- Holds two small heaters against two tie lines, and takes their current from a board above. It leaves with a hatch.
- Datum: centre of the hatch opening; z = 0 on the hatch's standoffs.
- Standoffs M2.5 at (-10.5, -10.5) and (10.5, 10.5). The opening is 36 square, with corners of radius 4.
- Lines run along x and y through the centre, at z = 2.5, and must be pushed up by at least 1.5.
- Line tubes 7 across end 12 from the centre on all four sides, at the lines' height.
- Heaters 5 x 5 x 1.2 on pads 2 thick; two 0.3 leads, 2.54 apart, turn down 5 from the heater's centre.
- Contact pads above, at z = 7.5: (7.5, -7.5), (7.5, -12.5) and (12.5, -7.5). Spring pins press with 0.6 N each.
- 3.7 V, 1.1 A. 20 a year.

Heaters and contacts have to be soldered and wired, so this is an etched circuit board in 1.6 mm FR4. Its thickness also sets the lift: 1.6 + 2 + 1.2 = 4.8 mm to the top of a heater, which pushes a line up by 2.3 mm.

The outline is 32 mm square, 2 mm inside the opening on each side and 1.6 mm at the corners. Four notches, 8.4 mm wide, reach in to 11.3 mm from the centre and clear the line tubes by 0.7 mm.

The lines cross at the centre, so a heater there would touch both. I place one at (-7.7, 0) and the other at (0, 7.7), each under its own line and inboard of the notch. Their 0.6 mm lead holes lie to one side, away from the line.

Three 0.8 mm holes hold the contact pins directly under their pads. The pins press with 1.8 N in all, which two M2.5 screws in 2.9 mm holes hold easily.

The part in CadQuery (millimetres):

```python
"""Release board. Two heaters and three spring contacts; it comes out with the hatch and is then dead"""

import cadquery as cq

GUIDE_IN = 12
BELL_D = 7
BOARD_T = 1.6
PART_HOLE = 0.8
RELEASE, RELEASE_NOTCH_PLAY = 32, 0.7
RELEASE_HOLES = [(side * 10.5, side * 10.5) for side in (-1, 1)]
SMALL_BOARD_HOLE, SMALL_BOARD_R = 2.9, 1
HEATERS = [(-7.7, 0, 0), (0, 7.7, 90)]  # each lies under its line, with its leads to one side
HEATER_PITCH = 2.54
HEATER_REACH = 5
HEATER_HOLE = 0.6
CONTACTS = [(7.5, -7.5), (7.5, -12.5), (12.5, -7.5)]  # x line's heater, y line's heater, supply of both


def spot(at):
    return cq.Location((at[0], at[1], 0), (0, 0, 1), at[2])


def pins(ways, pitch):
    return [((k - (ways - 1) / 2) * pitch, 0) for k in range(ways)]


def release_blank():
    return (
        cq.Workplane("XY")
        .box(RELEASE, RELEASE, BOARD_T, centered=(True, True, False))
        .faces(">Z")
        .workplane(origin=(0, 0, 0))
        .polarArray(GUIDE_IN - RELEASE_NOTCH_PLAY, 0, 360, 4)  # round the line tubes
        .rect(RELEASE, BELL_D + 2 * RELEASE_NOTCH_PLAY, centered=(False, True))
        .cutThruAll()
        .edges("|Z")
        .fillet(SMALL_BOARD_R)
    )


def heater_holes(at):
    return [
        (spot(at) * cq.Location((x, -HEATER_REACH, 0))).toTuple()[0][:2]
        for x, _ in pins(2, HEATER_PITCH)
    ]


board = (
    release_blank()
    .faces(">Z")
    .workplane(origin=(0, 0, 0))
    .pushPoints(RELEASE_HOLES)
    .hole(SMALL_BOARD_HOLE)
    .pushPoints(CONTACTS)
    .hole(PART_HOLE)
    .pushPoints([hole for at in HEATERS for hole in heater_holes(at)])
    .hole(HEATER_HOLE)
)

result = board
```
